Staff couple trolleys to a tow tractor by dropping this part through two jaws and a drawbar eye, and pull it out again with gloves on. The jaws are 10 mm thick, 40 mm apart and bored 22.8 mm; the eye is 30 mm thick and made for a 22 mm pin. From the upper jaw's top face, the lower jaw ends 60 mm down. A bought spring clip of 4 mm wire keeps the pin from jumping out below, a 10 × 90 mm dowel serves as its handle, and a 1.5 mm wire rope keeps it from getting lost. The trolley pulls with 1 kN and can jerk with 5 kN. It works outdoors in rain, and 100 are made a year.

The eye fixes the diameter at 22 mm, so I check the strength and choose the steel. With 5 kN in the middle and 50 mm between the jaws' centres, the moment is 5000 × 50 / 4 = 62.5 Nm. That gives 62,500 / 1045 mm³ = 60 MPa, which is low for 42CrMo4. The tougher steel is there for knocks and wear. Zinc plating keeps off the rain.

The pin is turned in one piece. A collar 35 mm across and 14 mm high rests on the upper jaw, so no clip carries the weight. The tip reaches 85 mm down and has a 2 mm chamfer to find the holes.

The clip's 4.5 mm hole lies 68 mm down, 8 mm under the lower jaw, so the wire goes in without scraping. Above the collar, the rope's 4 mm hole is at 22 mm. The handle's hole is at 38 mm, which leaves 33 mm for gloved fingers between jaw and handle, and is reamed 0.03 mm tight.

The part in CadQuery (millimetres):

```python
"""Hitch pin."""

import cadquery as cq

PRESS = 0.03
HITCH_PIN = 22
CLIP_WIRE, CLIP_DOWN = 4, 68  # the clip under the lower jaw
PIN_TOP, HANDLE, HANDLE_UP = 48, (10, 90), 38
LANYARD_HOLE = 4
LANYARD_UP = 22

shank = (
    cq.Workplane("XY", origin=(0, 0, -85))
    .circle(HITCH_PIN / 2)
    .extrude(85 + PIN_TOP)
    .faces("<Z or >Z")
    .edges()
    .chamfer(2)
)
collar = cq.Workplane("XY").circle(35 / 2).extrude(14).faces("<Z or >Z").edges().chamfer(2)

pin = shank.union(collar)
for diameter, z in ((CLIP_WIRE + 0.5, -CLIP_DOWN), (LANYARD_HOLE, LANYARD_UP), (HANDLE[0] - PRESS, HANDLE_UP)):
    bore = cq.Workplane("YZ", origin=(0, 0, z)).circle(diameter / 2).extrude(HITCH_PIN, both=True)
    pin = pin.cut(bore)

result = pin
```
